Each outrigger of a robot's welded base ends in a jack, an M16 screw that is turned down onto the floor from above. Design the piece that holds the screw.

- It sits in a steel box, open below, with 5 mm walls. The space is 67 mm long between two walls; a third, the end wall, closes one side.
- The screw's axis is upright, 21 mm from the first of the two walls and 15 mm from the end wall's inner face.
- The left and right outriggers are mirror images.
- The load is 3.2 kN upward along the screw: half the station's weight, plus the arm's sideways tilt.
- There is 100 mm of free height.
- Yearly need: 300.

A 5 mm wall has too little thread for an M16 jack, so the thread gets its own block: 66 × 40 × 20 mm in S235. It spans the length between the two walls with 1 mm of play and lies against the end wall, so it can be welded on three sides and the load goes straight into them.

Twenty millimetres gives 1.25 diameters of thread. At 3.2 kN the thread shears at roughly 3,200 ÷ (0.5 × π × 14.7 × 20) = 7 MPa. The depth is there to guide the screw.

The hole is off centre by 12 mm along and 5 mm across, as the jack's place asks. It is tapped right through, and the block has no other features. Turned over, the same piece fits the mirrored outrigger, so there is one part to cut and stock.

Plasma cuts the outline from 20 mm plate; only the thread needs a machine. Plasma leaves about 1 mm either way, so many blocks of the full 67 mm would not go in. The length is therefore 66 mm, with the millimetre taken off the end far from the hole. The other end lies against the first wall, which keeps the screw 21 mm from it. The longest block just goes in; the weld bridges the gap, 2 mm at most.

CAD program (CadQuery, mm):

```python
"""Jack block. The origin lies on its underside, midway between the two walls and in the middle of its width; the first wall lies at -x, the end wall at +y.
The jack's x and y below are measured on the whole base, from its front and its middle line."""

import cadquery as cq

BASE_L = 1410
BASE_T = 5
OUTRIGGER_X = 1333
OUTRIGGER_Y = 575
BLOCK_PLAY = 1                               # between the two walls, at the end far from the hole: plasma leaves about so much either way
JACK_X, JACK_Y = 1359, 555                   # a jack in each outrigger's end, set through the hole above it
JACK_BLOCK_W, JACK_BLOCK_T = 40, 20

JACK_BLOCK_Y = OUTRIGGER_Y - BASE_T - JACK_BLOCK_W / 2
JACK_OFFSET = (JACK_X - (OUTRIGGER_X + BASE_L) / 2, JACK_Y - JACK_BLOCK_Y)

block = (
    cq.Workplane("XY")
    .center(-BLOCK_PLAY / 2, 0)
    .rect(BASE_L - OUTRIGGER_X - 2 * BASE_T - BLOCK_PLAY, JACK_BLOCK_W)
    .extrude(JACK_BLOCK_T)
    .cut(cq.Workplane("XY").moveTo(*JACK_OFFSET).circle(16 / 2).extrude(JACK_BLOCK_T))
)

result = block
```
